This housing holds the stator of an 80 mm servo motor between a front plate and a rear bracket. Datum: front joint face and motor axis; x right, y up, seen from behind.
- Front plate: register 75 mm, 3 long; four M4 screws at (35, 22) and every 90°.
- Rear bracket, joint face at 66 mm: register 76 mm, 3 long; four M4 screws at (35, -22) and every 90°.
- Stator: steel ring 76.08 x 38 mm, front end at 12 mm. It reacts 8.36 N m and heats the housing to 95 °C.
- M5 screws with 8.5 mm heads, at 45° on a 90 mm circle, are driven from behind past the housing.
- On top: stator dowel, 2 mm, at 49; phase terminals through a 12.2 x 5.2 mm opening at 60.2; M2.5 screws at x ±19, 52; M3 earth screw at x -14.5, 59.8.
- Below: 3 mm resin port at 5.
- Inside an 80 mm square. 100,000 a year.

The outline can be the same along the whole length, so I extrude it in 6063-T6, saw it and machine only the ends, fits and holes. Aluminium also carries the stator's heat well.

Four flats, 79.6 mm apart, are joined by flutes of 7.5 mm radius. The flute's root lies 4.4 mm from the M5 axis, just clear of the 4.25 mm head. The eight lobes left between flats and flutes give metal for the M4 threads, one in each, from the front and the rear in turn.

The 76 mm bore leaves 1.8 mm of wall at the middle of the flats. It is 0.08 mm smaller than the stator, for a shrink fit. At 95 °C aluminium outgrows steel by 0.063 mm, which leaves 0.017 mm. An H7 bore, up to 0.030 mm over size, would use that up. So 0.08 mm must be the least interference: the bore is to be held to 75.97 to 76.00 mm along the stator, and the stator to 76.08 to 76.11 mm. Then the grip holds. The tightest pair, 0.14 mm, would put about 130 MPa in an even wall. This wall stretches most where it is thin: as a whole it gives like an even one of 3.4 mm, so its 1.8 mm parts bear 3.4/1.8 times as much, up to 245 MPa. 6063-T6 can yield at 170 MPa, so the alloy must change to 6082-T6, which yields at 250 MPa or more. The bore steps down to 75 mm at 12 mm; this shoulder stops the stator, and a small relief groove lets it seat. The M2.5 holes stay blind, since the wall is 6.9 mm thick at x = 19.

The part in FreeCAD (millimetres):

```python
"""Frame, with z running rearward from its front joint face.

Lengthwise places named ..._AT are measured from the motor's mounting face, 10 mm in front of that joint face.
"""

import FreeCAD as App
import Part
from FreeCAD import Vector
from math import cos, radians, sin, tan

FRAME_W, LOBE, LOBE_R, FLUTE_R = 79.6, 26.5, 3.5, 7.5
FRAME_AT = 10
BRACKET_AT = 76
FRAME_L = BRACKET_AT - FRAME_AT
FLUTING_FROM, FLUTING_PITCH, FLUTING_COUNT, FLUTING_W, FLUTING_DEPTH = 17, 1.2, 5, 0.7, 0.25
LOBE_SCREW = (35, 22)
TAP_DRILL = {2: 1.6, 2.5: 2.05, 3: 2.5, 4: 3.3, 5: 4.2}
LEAD_IN = 0.4
FRONT_REGISTER = 75
STATOR_D = 76
RELIEF_W, RELIEF_DEPTH = 1, 0.15  # lets the stator sit on its shoulder
DOWEL_D = 2
STATOR_DOWEL_AT = 59
STACK_AT = 22
STACK_L = 38
GUIDE_H = 8
BOARD_T = 1.6
STAR_AT = STACK_AT + STACK_L + GUIDE_H
PHASE_PIN_D = 1.2
TERMINAL_AT = STAR_AT + BOARD_T + PHASE_PIN_D / 2
BLOCK_AT = 50
BLOCK_SCREW = (19, 12)
WINDOW = (12.2, 5.2)  # way of the phase terminals through the frame
EARTH_AT = (14.5, 69.8)
PORT_AT, PORT_D, PORT_SEAT_D, PORT_SEAT = 15, 3, 8, 0.8


def polar(radius, angle):
    return radius * cos(radians(angle)), radius * sin(radians(angle))


def turn(point, angle):
    c, s = polar(1, angle)
    return point[0] * c - point[1] * s, point[0] * s + point[1] * c


def pattern(point, count):
    return [turn(point, 360 / count * k) for k in range(count)]


def outline(corners):
    """A face through corners (x, y), or (x, y, radius) where they are rounded."""
    points = [Vector(corner[0], corner[1], 0) for corner in corners]
    bends = []
    for k, (x, y, *radius) in enumerate(corners):
        point = points[k]
        if radius:
            r = radius[0]
            back = (points[k - 1] - point).normalize()
            ahead = (points[(k + 1) % len(points)] - point).normalize()
            half = back.getAngle(ahead) / 2
            middle = point + (back + ahead).normalize() * (r / sin(half) - r)
            bends.append([point + back * (r / tan(half)), middle, point + ahead * (r / tan(half))])
        else:
            bends.append([point])
    edges = []
    for k, bend in enumerate(bends):
        edges.append(Part.LineSegment(bends[k - 1][-1], bend[0]).toShape())
        if len(bend) == 3:
            edges.append(Part.Arc(*bend).toShape())
    return Part.Face(Part.Wire(edges))


def revolved(corners):
    """A solid of revolution about z from its half section (radius, z)."""
    points = [Vector(x, 0, z) for x, z in corners]
    return Part.Face(Part.makePolygon(points + points[:1])).revolve(Vector(0, 0, 0), Vector(0, 0, 1), 360)


def slope(height, angle):
    return height * tan(radians(angle))


def fluted(width, inset=0):
    """Corners of the body's outline: four flats, eight lobes, and a flute behind each mounting hole."""
    half, lobe = width / 2 - inset, LOBE - inset
    quarter = [(half, lobe, LOBE_R - inset), (lobe, lobe, FLUTE_R + inset), (lobe, half, LOBE_R - inset)]
    return [(*turn(corner, 90 * k), corner[2]) for k in range(4) for corner in quarter]


def tapped(d, thread, depth, place, direction):
    """A blind tapped hole that runs from place toward direction, with the drill's point."""
    r = TAP_DRILL[d] / 2
    hole = revolved([(0, 0), (d / 2, 0), (d / 2, thread), (r, thread), (r, depth), (0, depth + slope(r, 31))])
    hole.Placement = App.Placement(place, App.Rotation(Vector(0, 0, 1), direction))
    return hole


FRONT_SCREWS = pattern(LOBE_SCREW, 4)
REAR_SCREW = (LOBE_SCREW[0], -LOBE_SCREW[1])
REAR_SCREWS = pattern(REAR_SCREW, 4)
BLOCK_SCREWS = [(side * BLOCK_SCREW[0], BLOCK_SCREW[1]) for side in (1, -1)]
FRAME_TAP, FRAME_DRILL, BLOCK_TAP, BLOCK_DRILL = 8.6, 9.8, 4.9, 5.6  # depths


def frame_profile():
    """Corners of the extruded section: the body's outline, with a band of fine grooves along each edge of both sides."""
    half, corners = FRAME_W / 2, fluted(FRAME_W)
    middles = sorted(side * (FLUTING_FROM + k * FLUTING_PITCH) for side in (1, -1) for k in range(FLUTING_COUNT))
    grooves = [corner for y in middles for corner in ((half, y - FLUTING_W / 2), (half - FLUTING_DEPTH, y), (half, y + FLUTING_W / 2))]
    return [*grooves, *corners[:6], *[(-x, -y) for x, y in grooves], *corners[6:]]


def on_frame_top(x, behind):
    """The place of a hole that goes down into the frame's top, x to the right as seen from the front."""
    return Vector(-x, FRAME_W / 2, behind - FRAME_AT)


front, bore, step = FRONT_REGISTER / 2, STATOR_D / 2, STACK_AT - FRAME_AT
down = Vector(0, -1, 0)
frame = outline(frame_profile()).extrude(Vector(0, 0, FRAME_L))

# Stator bore with its shoulder
frame = frame.cut(revolved([(0, 0), (front + LEAD_IN, 0), (front, LEAD_IN), (front, step), (bore + RELIEF_DEPTH, step),
                            (bore + RELIEF_DEPTH, step + RELIEF_W), (bore, step + RELIEF_W), (bore, FRAME_L - LEAD_IN),
                            (bore + LEAD_IN, FRAME_L), (0, FRAME_L)]))

# Tapped holes in both ends
holes = [tapped(4, FRAME_TAP, FRAME_DRILL, Vector(x, y, 0), Vector(0, 0, 1)) for x, y in FRONT_SCREWS]
holes += [tapped(4, FRAME_TAP, FRAME_DRILL, Vector(x, y, FRAME_L), Vector(0, 0, -1)) for x, y in REAR_SCREWS]

# Under the cable block: its two screws, the earth screw, the stator's dowel and the window
holes += [tapped(2.5, BLOCK_TAP, BLOCK_DRILL, on_frame_top(x, BLOCK_AT + y), down) for x, y in BLOCK_SCREWS]
holes.append(Part.makeCylinder(3 / 2, 8, on_frame_top(*EARTH_AT), down))
holes.append(Part.makeCylinder(DOWEL_D / 2, 8, on_frame_top(0, STATOR_DOWEL_AT), down))
middle, r = on_frame_top(0, TERMINAL_AT), WINDOW[1] / 2
end = WINDOW[0] / 2 - r
a, b = middle + Vector(-end, 0, -r), middle + Vector(end, 0, -r)
c, d = middle + Vector(end, 0, r), middle + Vector(-end, 0, r)
window = Part.Wire([
    Part.LineSegment(a, b).toShape(),
    Part.Arc(b, middle + Vector(end + r, 0, 0), c).toShape(),
    Part.LineSegment(c, d).toShape(),
    Part.Arc(d, middle + Vector(-end - r, 0, 0), a).toShape(),
])
holes.append(Part.Face(window).extrude(down * 8))
frame = frame.cut(holes)

# Potting port in the underside
port, up = Vector(0, -FRAME_W / 2, PORT_AT - FRAME_AT), Vector(0, 1, 0)
frame = frame.cut(Part.makeCylinder(PORT_D / 2, 4, port, up))
frame = frame.cut(Part.makeCylinder(PORT_SEAT_D / 2, PORT_SEAT, port, up))

result = frame
Part.show(result)
```
